Join a cart's tiller to its pivot. The tiller's stem is a steel tube, 60 mm wide and 30 deep. With the pivot axis as datum, it stands upright from 35 to 65 mm ahead and starts 105 mm above. The pivot hub is a steel bar, 28 mm across, that turns on a fixed bolt. A 12 mm cross pin, 55 mm from the axis and 25° forward of straight up, ends the swing in slots of the yoke; it is pressed into your part.

All this swings 45° between two yoke cheeks with 74 mm between their inner faces, so 7 mm is free on each side of the tube. The operator may push 300 N at the grip, 893 mm from the axis, with the pin against its stop. Dry, indoors. One piece for each side of the tube, 800 a year.

The push makes 300 x 0.893 = 268 N·m, which the cross pin holds at 55 mm: 4.9 kN, or 2.4 kN in each plate. In 5 mm of S235 that presses the pin's hole with 2,440 / (12 x 5) = 41 N/mm². Thicker plate would eat the gap: at 5 mm, 2 mm stays free to each cheek.

The plate is flat and laser-cut. An arm runs 200 mm up the tube's side. Its front edge stays 3 mm inside the tube's, which leaves a ledge for the weld. Toward the foot it widens to take hub and pin. Where the tube ends, two plates 70 mm wide see about 29 N/mm², and a 150 mm radius leads the arm into the wide part.

The hub's hole is 28.3 mm, so the bar slips in for welding. Welding shifts things, so hub and pin bores are reamed through both plates afterwards. Cut at its finished 12 mm, the pin's hole would leave the reamer nothing to cut, and the press fit would rest on the laser's edge. So the laser cuts it at 11 mm; after welding, an 11.8 mm drill goes through both plates ahead of the 12 mm reamer. The outline is flat on both faces and serves either side.

CAD program (FreeCAD, mm):

```python
"""Tiller gusset. The pivot axis lies at x = -190 and z = 95; -x is ahead, z is up, and y = 0 is the middle of the plate's thickness."""

import math
import FreeCAD as App
import Part
from FreeCAD import Vector

TILLER_PIVOT = (-190, 95)
TILLER_RANGE = 45
TILLER_HUB_D = 28
GUSSET_T, GUSSET = 5, [(-252, 400, 5), (-228, 400, 5), (-218, 250, 150), (-160, 170, 60), (-160, 62, 28), (-252, 62, 45)]
PIN_D = 12
PIN_R = 55
PIN_ANGLE = 25


def polar(r, angle):
    return r * math.cos(math.radians(angle)), r * math.sin(math.radians(angle))


def outline(y, *points):
    """A face through points at that y; a third number rounds that corner."""
    corners = [Vector(p[0], y, p[1]) for p in points]
    edges, ends = [], []
    for i, p in enumerate(points):
        corner = corners[i]
        if len(p) > 2:
            r = p[2]
            back = (corners[i - 1] - corner).normalize()
            ahead = (corners[(i + 1) % len(corners)] - corner).normalize()
            half = back.getAngle(ahead) / 2
            inward = (back + ahead).normalize()
            start = corner + back * (r / math.tan(half))
            middle = corner + inward * (r / math.sin(half) - r)
            end = corner + ahead * (r / math.tan(half))
            edges.append([Part.Arc(start, middle, end).toShape()])
            ends.append((start, end))
        else:
            edges.append([])
            ends.append((corner, corner))
    for i in range(len(points)):
        edges[i].append(Part.LineSegment(ends[i][1], ends[(i + 1) % len(ends)][0]).toShape())
    return Part.Face(Part.Wire([e for group in edges for e in group]))


def pierce(shape, d, place, depth=3000):
    """Cuts a round hole along y, depth to both sides of y = 0."""
    return shape.cut(Part.makeCylinder(d / 2, 2 * depth, Vector(place[0], -depth, place[1]), Vector(0, 1, 0)))


PIN_XZ = [(TILLER_PIVOT[0] + polar(PIN_R, 90 + PIN_ANGLE + a)[0], TILLER_PIVOT[1] + polar(PIN_R, 90 + PIN_ANGLE + a)[1]) for a in (0, TILLER_RANGE / 2, TILLER_RANGE)]

gusset = outline(-GUSSET_T / 2, *GUSSET).extrude(Vector(0, GUSSET_T, 0))
gusset = pierce(gusset, TILLER_HUB_D + 0.3, TILLER_PIVOT)
gusset = pierce(gusset, PIN_D - 1, PIN_XZ[0])  # as the laser cuts it; drilled and reamed to PIN_D after welding

result = gusset
Part.show(result)
```
